Behind the rear bearings of a lathe spindle, a ring has to pass the lock nut's force to the bearings and form the turning half of a seal. Stations, in mm, run rearward from the last bearing's face.
- Shaft: 90 diameter, ground
- Bearing: only its inner ring, 106 outside, may be touched
- Lock nut: M90, its face at 34
- Fixed cap: bore 108.8 from 7 to 32, with two grooves in it, at 14 to 18 and 22 to 26
- The spindle turns at 4,000 rpm; as it warms, bearings and ring shift slightly along the cap
- The seal keeps grease in, and coolant mist and belt dust out
- 300 a year

The seal has to work at π x 0.108 x 4,000 / 60 = 23 m/s and let the ring shift lengthwise. A plain cylindrical gap does both, because its width doesn't change when the spindle grows. The ring is 108 mm outside, which leaves 0.4 mm in the cap.

Two grooves, 4 mm wide and 2.5 mm deep, lie opposite those of the cap. Together they make chambers in which liquid leaves the narrow gap and loses its speed.

For its first 3 mm the ring is only 104 mm across, so it bears on the bearing's inner ring and nothing else. Its length of 34 mm carries the nut's force past the cap, whose rear face lies 2 mm short of the nut. Under the grooves 6.5 mm of wall remain.

I turn it from C45 tube and grind both ends parallel, since a skewed end would tilt the bearing.

The model, in CadQuery:

```python
"""Labyrinth ring."""

import cadquery as cq

ANGULAR = {7018: (90, 140, 24, 14.5, 21)}  # bore, outside, width, ball, balls
SLEEVE_Z = (70, 385)
REAR_BEARINGS = (325, 349)
REAR_NUT = 407

LABYRINTH_Z = REAR_BEARINGS[1] + ANGULAR[7018][2]
REAR_CAP_GROOVES = [(108.8, 115, SLEEVE_Z[1] + z, SLEEVE_Z[1] + z + 4) for z in (2, 10)]
LABYRINTH_LENGTH = REAR_NUT - LABYRINTH_Z
LABYRINTH_GROOVES = [(103, 108, z0 - LABYRINTH_Z, z1 - LABYRINTH_Z) for *_, z0, z1 in REAR_CAP_GROOVES]

ring = (
    cq.Workplane("XY")
    .circle(104 / 2)
    .extrude(3)
    .faces(">Z")
    .workplane()
    .circle(108 / 2)
    .extrude(LABYRINTH_LENGTH - 3)
    .faces(">Z")
    .workplane()
    .hole(90.05)
    .faces("<Z")
    .edges(cq.selectors.RadiusNthSelector(0))
    .chamfer(0.3)
)

for inner, outer, z0, z1 in LABYRINTH_GROOVES:
    groove = cq.Workplane("XY", origin=(0, 0, z0)).circle(outer / 2).circle(inner / 2).extrude(z1 - z0)
    ring = ring.cut(groove)

result = ring
```
